Please design the right-hand long beam of a crop drone's frame. Datum is its middle; x outboard, y rearward, z up, in mm.

Cast corner pieces lie on plane x = 10. The front one has M5 threads at y −238 and −190, each at z 14 and −3, and 8 mm pins at y −226 and −168, z 7. At the rear, y and z change sign. The M5 heads, 8.5 mm wide, enter from inboard.

Equipment sits on z = 25, with M4 screws at y −80, −70, 31.5, 41.5, 53.5, 66.5, 98 and 148. More hangs from z = −25, at y ±222, ±198, −66.5 and −53.5. All M4 screws lie at x = 0. Cable clips bear on x = −10, with 2.9 mm screws at y −150, −20 and 150, z −15.

Each corner may bring 175 N m of vertical bending. Expect rain and fertiliser. We need 20,000 a year.

The four faces fix a 20 x 50 mm outline, and every fixing is a drilled or tapped hole into it. That suits a hollow extrusion in 6061-T6, sawn to 496 mm, drilled in a jig and anodised against fertiliser. The ends stand 10 mm beyond the last M5 screws.

The outer web is 3.5 mm, because the pins and corner screws load it. The inner web carries only cable clips and light contact, so 2 mm is enough. The flanges are 4 mm, which gives an M4 thread more than five turns without inserts.

Each M5 screw has a 10 mm hole in the inner web for its head. It therefore clamps the outer web alone and cannot squeeze the hollow section.

Through the corner screw holes, which shift the neutral axis by 1.35 mm, the section modulus is about 4,200 mm³. If this beam took the whole 175 N m, the stress would be 42 MPa, far below the alloy's yield of about 240 MPa.

CAD program (CadQuery, mm):

```python
"""Side beam right."""

import cadquery as cq

SIDES = (1, -1)
PILOT = 2.4  # core hole of a 2.9 tapping screw, which cuts its thread in the inner web

BEAM_W, BEAM_H, BEAM_WEB, BEAM_INNER_WEB, BEAM_FLANGE = 20, 50, 3.5, 2, 4
SIDE_LENGTH = 496
WING_Y = (238, 190)
WING_Z = (14, -3)
DOWEL_D = 8
DOWEL_Y = (226, 168)
DOWEL_Z = 7
CELL_HOLES = (-5, 5)
CELL_Y = -75
RAIL_HOLES = (-25, 25)
GUIDE_HOLES = (31.5, 41.5)
SADDLE_Y = (-150, -20, 150)
GUSSET_HOLES = (-222, -198)
CLIP_Y = 60
CLIP_HOLES = (-6.5, 6.5)
BATTERY_Y = 123

wing_screws = [(s * y, -s * z) for s in SIDES for y in WING_Y for z in WING_Z]
dowels = [(s * y, -s * DOWEL_Z) for s in SIDES for y in DOWEL_Y]
saddle_screws = [(y, -15) for y in SADDLE_Y]
top_taps = [
    *((0, CELL_Y + y) for y in CELL_HOLES),
    *((0, CLIP_Y + y) for y in CLIP_HOLES),
    *((0, BATTERY_Y + y) for y in RAIL_HOLES),
    *((0, y) for y in GUIDE_HOLES),
]
bottom_taps = [
    *((0, y - CLIP_Y) for y in CLIP_HOLES),
    *((0, s * y) for s in SIDES for y in GUSSET_HOLES),
]

outer_web = cq.Workplane("YZ", origin=(BEAM_W / 2, 0, 0))
inner_web = cq.Workplane("YZ", origin=(-BEAM_W / 2, 0, 0))
top_flange = cq.Workplane("XY", origin=(0, 0, BEAM_H / 2))
bottom_flange = cq.Workplane("XY", origin=(0, 0, -BEAM_H / 2))

hollow = (
    cq.Workplane("XZ")
    .center((BEAM_INNER_WEB - BEAM_WEB) / 2, 0)
    .rect(BEAM_W - BEAM_WEB - BEAM_INNER_WEB, BEAM_H - 2 * BEAM_FLANGE)
    .extrude(SIDE_LENGTH / 2, both=True)
    .edges("|Y")
    .fillet(1)
)
beam = (
    cq.Workplane("XZ")
    .rect(BEAM_W, BEAM_H)
    .extrude(SIDE_LENGTH / 2, both=True)
    .edges("|Y")
    .fillet(1)
    .cut(hollow)
)

result = (
    beam
    # Through the outer web for the screw, through the inner one for its head.
    .copyWorkplane(outer_web).pushPoints(wing_screws).circle(5.3 / 2).cutBlind(-5)
    .copyWorkplane(inner_web).pushPoints(wing_screws).circle(10 / 2).cutBlind(5)
    .copyWorkplane(outer_web).pushPoints(dowels).circle(DOWEL_D / 2).cutBlind(-5)
    .copyWorkplane(top_flange).pushPoints(top_taps).circle(4 / 2).cutBlind(-(BEAM_FLANGE + 1))
    .copyWorkplane(bottom_flange).pushPoints(bottom_taps).circle(4 / 2).cutBlind(BEAM_FLANGE + 1)
    .copyWorkplane(inner_web).pushPoints(saddle_screws).circle(PILOT / 2).cutBlind(5)
)
```
